In a motor's terminal box, the power cores on the left must be screened from the feedback cores on the right by an earthed barrier. It stands on a circuit board 1.6 mm thick, which earths it through three 2 mm plated holes, 8.5 mm apart in a line from front to rear. From the middle hole, the power terminals begin 12 mm ahead and the cable clamps' posts stand 15.5 mm behind; the lid's roof is 24.3 mm above the board. There is no load but the push of the wires as a fitter connects them, and 12,000 are needed a year.

An earthed screen on a board wants a metal that solders well and stands by itself. Brass C260, 0.6 mm thick and tinned, does both.

It is a flat blank with its three pins in the same plane, so one stamping finishes the shape and nothing is bent. Each pin is 1.2 mm wide; its diagonal of 1.34 mm drops easily into a 2 mm hole. At 3.2 mm long, it stands 1.6 mm out below the board for the solder. Three pins over 17 mm keep the wall from rocking along its length. Wires push across it, though, and there only the pins' thickness of 0.6 mm resists: in half-hard brass, which yields at about 360 MPa, the three bear 3 x 1.2 x 0.6² / 6 x 360 = 78 N mm, or 4 N at the upper edge. That is enough for a core that leans on the wall, but not for a hand. A wall that is pushed over stays earthed, and the fitter must set it upright before the lid goes on.

The wall is 24 mm long, so it runs from the power terminals to within 3.5 mm of the posts' middles. Its height of 19 mm leaves 5.3 mm under the roof. The upper corners have 3 mm radii, so that they don't cut a core or a finger.

The model, in build123d:

```python
"""Screen wall, drawn lying flat: x runs forward from the middle pin, y up from the board's top, z through the sheet."""

from functools import cache
from build123d import *

WALL = (24, 19, 0.6)
WALL_PIN = (1.2, 3.2)
WALL_PIN_PITCH = 8.5


def outline(points, plane=Plane.XY):
    """A face through (u, v) corners; a third number rounds that corner."""
    area = sum(a[0] * b[1] - a[1] * b[0] for a, b in zip(points, [*points[1:], points[0]]))
    with BuildSketch(plane) as sketch:
        Polygon(*[p[:2] for p in points[::1 if area > 0 else -1]], align=None)
        for u, v, radius in (p for p in points if len(p) > 2):
            fillet(sketch.vertices().sort_by_distance((u, v, 0))[0], radius)
    return sketch.sketch


WALL_PINS = [(k * WALL_PIN_PITCH + side * WALL_PIN[0] / 2, y, WALL[2] / 2) for k in (-1, 0, 1) for side, y in ((-1, 0), (-1, -WALL_PIN[1]), (1, -WALL_PIN[1]), (1, 0))]
WALL_PLAN = [(-WALL[0] / 2, 0, 1), *WALL_PINS, (WALL[0] / 2, 0, 1), (WALL[0] / 2, WALL[1], 3), (-WALL[0] / 2, WALL[1], 3)]


@cache
def make_screen_wall():
    with BuildPart() as wall:
        extrude(outline(WALL_PLAN), WALL[2])
    return wall.part


result = make_screen_wall()
```
